A drag chain brings cables and hoses to the moving head of a gantry robot, and this bracket holds the chain's end. Take as datum the point midway between two M4 threads, 28 mm apart, in the rear face of the head's upright plate. The chain's end piece must hang from a level face 17 mm below that point, by two M3 screws that come from below, 34 and 62 mm behind the plate and 1 mm to the right. Chain and lines load it with up to 20 N, at 500 mm/s and with frequent reversals. Yearly need: 300.

The bracket joins an upright face to a level one, so a single fold does it. I cut it by laser from 2 mm galvanised sheet and fold it once, with an inner radius of 2 mm.

The level leg reaches 73 mm back, 11 mm past the farther screw, and the upright leg is 26 mm high. Both are 44 mm wide, which leaves 8 mm of sheet outside the M4 hole centres. With 20 N midway between the chain's screws, 48 mm from the plate, the fold sees 20 x 48 / 29 = 33 MPa and the leg dips 0.12 mm. In aluminium of that thickness it would be three times as much.

The chain's screws come from below and 2 mm sheet is too thin for good M3 threads, so the level leg has 4.2 mm holes for pressed-in nuts. The upright leg has plain 4.5 mm holes, well above the bend, so the screw heads lie flat.

The part in FreeCAD (millimetres):

```python
"""Chain bracket. Reaches back from the head plate over the chain's moving end.
The origin lies on the plate's rear face, 17 mm below the point midway between the M4 threads; x runs to the right, y back and z up."""

import math

import FreeCAD as App
import Part
from FreeCAD import Vector

CLINCH_D = {3: 4.2, 4: 5.4}
X_CHAIN, X_CHAIN_BEND, X_CHAIN_Y = (50, 17, 39.5, 160, 420, 20), 176, 466
CHAIN_END_HOLE = 7
UPRIGHT_Y = 533
UPRIGHT_D = 80
BEAM_BACK = -40
BEAM_Y = UPRIGHT_Y - UPRIGHT_D / 2 + BEAM_BACK
CARRIAGE_TOP = 35
HEAD_X = -22
HEAD_Y = BEAM_Y - CARRIAGE_TOP - 10
HEAD_T = 10
BRACKET_T, BRACKET_X, BRACKET_W, BRACKET_LEG, BRACKET_SCREW_Z, BRACKET_SCREW_X = 2, 30, 44, 26, 17, 14
CLEAR = {3: 3.4, 4: 4.5, 5: 5.5, 6: 6.6, 8: 9}
UP = Vector(0, 0, 1)
FRONT = Vector(0, -1, 0)
SIDES = (-1, 1)


def level(points, z):
    return [(x, y, z) for x, y in points]


def holes(points, way, d, depth):
    """A cylinder into the face from each point; way points out of the face."""
    return [Part.makeCylinder(d / 2, depth, Vector(*p), way * -1) for p in points]


X_CHAIN_MOVING = X_CHAIN_BEND - X_CHAIN[3]
X_CHAIN_HOLES = [-14, 14]
BRACKET_REACH = X_CHAIN_Y + X_CHAIN[0] / 2 - HEAD_Y - HEAD_T
BRACKET_CHAIN_HOLES = [(X_CHAIN_MOVING - CHAIN_END_HOLE - HEAD_X - BRACKET_X, X_CHAIN_Y - HEAD_Y - HEAD_T + y) for y in X_CHAIN_HOLES]


def at(y, z):
    """A point of the section, on the bracket's left side."""
    return Vector(-BRACKET_W / 2, y, z)


# Both radii of the bend share the centre (bend, bend)
bend = 2 * BRACKET_T
outer = bend - 2 * BRACKET_T * math.sqrt(0.5)
inner = bend - BRACKET_T * math.sqrt(0.5)

section = Part.Wire([
    Part.LineSegment(at(bend, 0), at(BRACKET_REACH, 0)).toShape(),
    Part.LineSegment(at(BRACKET_REACH, 0), at(BRACKET_REACH, BRACKET_T)).toShape(),
    Part.LineSegment(at(BRACKET_REACH, BRACKET_T), at(bend, BRACKET_T)).toShape(),
    Part.Arc(at(bend, BRACKET_T), at(inner, inner), at(BRACKET_T, bend)).toShape(),
    Part.LineSegment(at(BRACKET_T, bend), at(BRACKET_T, BRACKET_LEG)).toShape(),
    Part.LineSegment(at(BRACKET_T, BRACKET_LEG), at(0, BRACKET_LEG)).toShape(),
    Part.LineSegment(at(0, BRACKET_LEG), at(0, bend)).toShape(),
    Part.Arc(at(0, bend), at(outer, outer), at(bend, 0)).toShape(),
])
bracket = Part.Face(section).extrude(Vector(BRACKET_W, 0, 0))
screw_holes = holes([(a * BRACKET_SCREW_X, 0, BRACKET_SCREW_Z) for a in SIDES], FRONT, CLEAR[4], BRACKET_T)
chain_holes = holes(level(BRACKET_CHAIN_HOLES, BRACKET_T), UP, CLINCH_D[3], BRACKET_T)
bracket = bracket.cut(screw_holes + chain_holes)

result = bracket
Part.show(result)
```
